- A rigid finger for a prosthetic gripper, bent so that its pad meets a thumb. Datum: the jaw's pivot axis and the finger's mid-plane; x along its arm.
- Pad: about x 63, y 40, facing the thumb.
- Metal tongue: 8 mm wide, 5 mm thick, ending at x 34.5, its upper face 0.5 mm under the mid-plane. M2.5 threads at x 22.5 and 31.5, each with a seat 4 mm across and 0.8 mm deep.
- Keep clear: the arm, 10 mm wide, up to x 19; a crossbar, 10 mm wide, up to x 21.3, from 5.5 mm under the mid-plane downward.
- A second finger lies 25 mm below.
- Loads at the pad: 7 N in a pinch, 20 N knock along the pivot axis.
- The pad must grip smooth things with a friction of 0.8. Indoor use.
- Ten a year; screws must stay tight.

A curved, finger-like body with a pocket for the tongue suits powder printing in PA12: no tool, no draft, and ten a year. It tapers from 22.5 mm wide at the root to about 11.5 mm at the pad.

The pocket is open downward, so the finger drops onto the tongue, with 0.25 mm of play for the print. That play must not become wobble. Each screw therefore runs in a steel sleeve, pressed into a hole reamed to 3.9 mm, whose nose sits in the tongue's 4 mm seat. The screw clamps steel, so the nylon cannot creep and let it loosen.

The knock acts 50 mm beyond the outer screw: 20 x 50.5 = 1010 N mm. The 8.75 mm of nylon above the tongue, less the 5.4 mm counterbore, bends with about 6 MPa, which PA12 bears well.

Bare nylon is too slippery, so the finger is sprayed with polyurethane rubber.

CAD program (CadQuery, mm):

```python
"""Index finger."""

from math import cos, radians, sin
import cadquery as cq

ARM_W = 10
CROSSBAR_H = 14
CROSSBAR_X1 = 21.3
ARM_END = 19
TONGUE_W = 8
TONGUE_T = 5
TONGUE_END = 34.5
FINGER_SCREWS = (22.5, 31.5)
FINGER_Z, DIGIT_GRIP = 12.5, 5.5  # each finger from the middle of the crossbar's height; a screw's head from its tongue
PRINT_PLAY, PRINT_BORE, HEAD_WINDOW = 0.25, 5.4, 2.5  # a finger's rear counterbore opens toward the arm
SLEEVE_HOLE = 3.9
SLEEVE_FLANGE_T = 0.5
FINGER = [
    [(18, -4.3, 0, 22.5, 14.5, 5), (27.5, -2.7, 4, 19.5, 16.5, 3.2)],
    [(38, 4, 24, 16, 16.5, 2.5), (49.5, 9.8, 43, 13, 15, 2.4)],
    [(55.8, 18.7, 55, 13.5, 15, 2.5), (61, 26.6, 68, 11.5, 13, 2.7)],
    [(62.4, 33.3, 85, 12.3, 13.3, 3.4), (62.9, 39.5, 100, 11.5, 12.5, 4.3)],
    [(62.8, 40.3, 100, 10.7, 11.7, 4.2), (62.7, 40.8, 100, 8.5, 9.5, 4)],
]
FINGER_SEAT = CROSSBAR_H / 2 + TONGUE_T - FINGER_Z  # the tongue's outer face, from the finger's middle


def polar(radius, angle):
    return radius * cos(radians(angle)), radius * sin(radians(angle))


def digit_section(x, y, heading, width, height, fullness, points=24):
    plane = cq.Plane((x, y, 0), (*polar(1, heading + 90), 0), (*polar(1, heading), 0))
    rim = []
    for u, v in (polar(1, 360 * k / points - 90) for k in range(points)):
        reach = (abs(u) ** fullness + abs(v) ** fullness) ** (-1 / fullness)
        rim.append((reach * u * width / 2, reach * v * height / 2))
    return (
        cq.Workplane(plane)
        .spline(rim, periodic=True, parameters=list(range(points + 1)), makeWire=True)
        .val()
    )


def phalanges(runs):
    """The sections of each phalanx; it begins on the last one of the phalanx before."""
    return [[digit_section(*row) for row in (runs[k - 1][-1:] if k else []) + run] for k, run in enumerate(runs)]


finger = cq.Workplane("XY")
for sections in phalanges(FINGER):
    finger = finger.union(cq.Workplane(obj=cq.Solid.makeLoft(sections)))

# takes the tongue
tongue = cq.Workplane("XY", origin=(0, 0, FINGER_SEAT - FINGER_Z)).box(
    TONGUE_END + PRINT_PLAY, TONGUE_W + 2 * PRINT_PLAY, FINGER_Z, centered=(False, True, False)
)
# clears the crossbar
crossbar = cq.Workplane("XY", origin=(0, 0, CROSSBAR_H / 2 - 2 * FINGER_Z + PRINT_PLAY)).box(
    CROSSBAR_X1 + PRINT_PLAY, ARM_W + 2 * PRINT_PLAY, FINGER_Z, centered=(False, True, False)
)
# clears the arm's end
arm = cq.Workplane("XY").box(
    ARM_END + PRINT_PLAY, ARM_W + 2 * PRINT_PLAY, 2 * FINGER_Z, centered=(False, True, True)
)
finger = finger.cut(tongue).cut(crossbar).cut(arm)

finger = (
    finger.copyWorkplane(cq.Workplane("XY", origin=(0, 0, FINGER_Z)))
    .pushPoints([(x, 0) for x in FINGER_SCREWS])
    .cboreHole(SLEEVE_HOLE, PRINT_BORE, FINGER_Z - FINGER_SEAT - DIGIT_GRIP + SLEEVE_FLANGE_T, FINGER_Z + 1)
)
window = cq.Workplane("XY", origin=(FINGER_SCREWS[0] - PRINT_BORE, 0, FINGER_SEAT + DIGIT_GRIP)).box(
    PRINT_BORE, HEAD_WINDOW, FINGER_Z, centered=(False, True, False)
)

result = finger.cut(window)
```
